A small robot arm stands on a U-shaped mast made of three of these: one lies across the robot as the base, and two stand on it with their middles 48 mm apart. We need 6,000 a year.

- Base to robot: M4 screws, 80 mm apart along the beam and 16 mm across it.
- Base to upright: two M4 screws, 16 mm apart, into the upright's foot.
- Upright, measured from its foot: 4 mm shafts at 56 and 88 mm, 8 mm ahead of the centre line. A circuit board takes M4 screws at 8 and 24 mm, 8 mm behind it.
- Motor bracket: two M4 screws on the outer face's centre line, near 21 and 41 mm. It must slide to tension a belt.

Leave 36 mm clear between the uprights. Each foot sees about 1 N m fore and aft, or 3 N m if the arm stalls. Pupils reuse the beam on a 16 mm grid, and the whole arm must stay light.

One piece has to serve as base and upright, so every interface but the sliding bracket's goes on a common 16 mm grid: two rows of six 4.1 mm holes in a 96 × 24 × 8 mm beam. Placed 8 mm from each end, they hit all the shaft, board and robot positions.

An extrusion in 6063-T6 puts most of the features into the die. Walls of 1.2 mm, and 1 mm at the sides, leave it little more than half the weight of a solid bar. A slot down one face has ridges on both flanks, offset by half a pitch, which form a straight M4 thread. The bracket's screws can therefore bite at any height and slide.

For the end screws, pairs of facing ribs form ports with a 3.3 mm core, tapped M4 to a depth of 8 mm. The first cross hole cuts into each port 5.95 mm from the end, so only about 6 mm of thread serves. Where the board's lower screw crosses the port, the foot screw must stop short of it: an M4 × 12 there, which reaches 4 mm into the foot through the 8 mm base, and M4 × 14 in the other three ports. The ports open into the hollows beside them, so the die needs no separate small cores. At 3 N m the rear screw carries 3 / 0.020 m = 150 N, which is little even for 4 mm of M4 thread.

After sawing come drilling, light countersinking, tapping and blue anodising.

The part in CadQuery (millimetres):

```python
"""Mast beam. The origin is its middle and x runs along it: an upright's foot is at x = -48, its slotted outer face on +z."""

import cadquery as cq

PITCH = 16
HOLE = 4.1
HOLE_SINK = 4.8
M4 = 4
M4_CORE = 3.3
M4_PITCH = 0.7
BEAM_W, BEAM_T, WALL, EDGE_R, CELL_R = 24, 8, 1.2, 0.5, 0.3
SLOT_ROOT = 4.1  # the ridges of the slot are a straight M4 thread
PORT_W, PORT_GAP, PORT_DEPTH, SIDE_WALL = 3.6, 1.2, 8, 1
MAST_BEAM = 96


def slot_outline(floor):
    """The threaded slot, open toward +y; its flanks are half a pitch apart."""
    turns = int((BEAM_T - floor) / M4_PITCH) - 1

    def flank(side, drop):
        ridges = [(side * (M4_CORE if k % 2 else SLOT_ROOT) / 2, BEAM_T / 2 - drop - k * M4_PITCH / 2) for k in range(2 * turns + 1)]
        return [(side * SLOT_ROOT / 2, BEAM_T), *ridges, (side * SLOT_ROOT / 2, floor - BEAM_T / 2)]
    return flank(-1, M4_PITCH / 2) + flank(1, M4_PITCH)[::-1]


def beam_profile(length):
    cell_in, cell_out = SLOT_ROOT / 2 + WALL, BEAM_W / 2 - SIDE_WALL
    foot = cq.Workplane("YZ", origin=(-length / 2, 0, 0))
    slot = foot.polyline(slot_outline(WALL)).close().extrude(length)
    cells = (
        foot.rarray(cell_in + cell_out, 1, 2, 1)
        .rect(cell_out - cell_in, BEAM_T - 2 * WALL)
        .extrude(length)
        .edges("|X")
        .fillet(CELL_R)
    )
    # screw ports
    ports = foot.rarray(PITCH, 1, 2, 1)
    webs = ports.rect(PORT_W, BEAM_T - WALL).extrude(length)
    gaps = ports.rect(PORT_W, PORT_GAP).extrude(length)
    cores = ports.circle(M4_CORE / 2).extrude(length)
    return (
        cq.Workplane("XY")
        .box(length, BEAM_W, BEAM_T)
        .edges("|X")
        .fillet(EDGE_R)
        .cut(slot)
        .cut(cells)
        .union(webs)
        .cut(gaps)
        .cut(cores)
    )


length = MAST_BEAM

part = (
    beam_profile(length)
    .copyWorkplane(cq.Workplane("XY", origin=(0, 0, BEAM_T / 2)))
    .rarray(PITCH, PITCH, round(length / PITCH), 2)
    .cskHole(HOLE, HOLE_SINK, 90)
    .copyWorkplane(cq.Workplane("YX", origin=(0, 0, -BEAM_T / 2)))
    .rarray(PITCH, PITCH, 2, round(length / PITCH))
    .cskHole(HOLE, HOLE_SINK, 90)
)

threads = (
    cq.Workplane("YZ", origin=(length / 2 - PORT_DEPTH, 0, 0))
    .rarray(PITCH, 1, 2, 1)
    .circle(M4 / 2)
    .extrude(PORT_DEPTH)
)

result = part.cut(threads).cut(threads.mirror("YZ"))
```
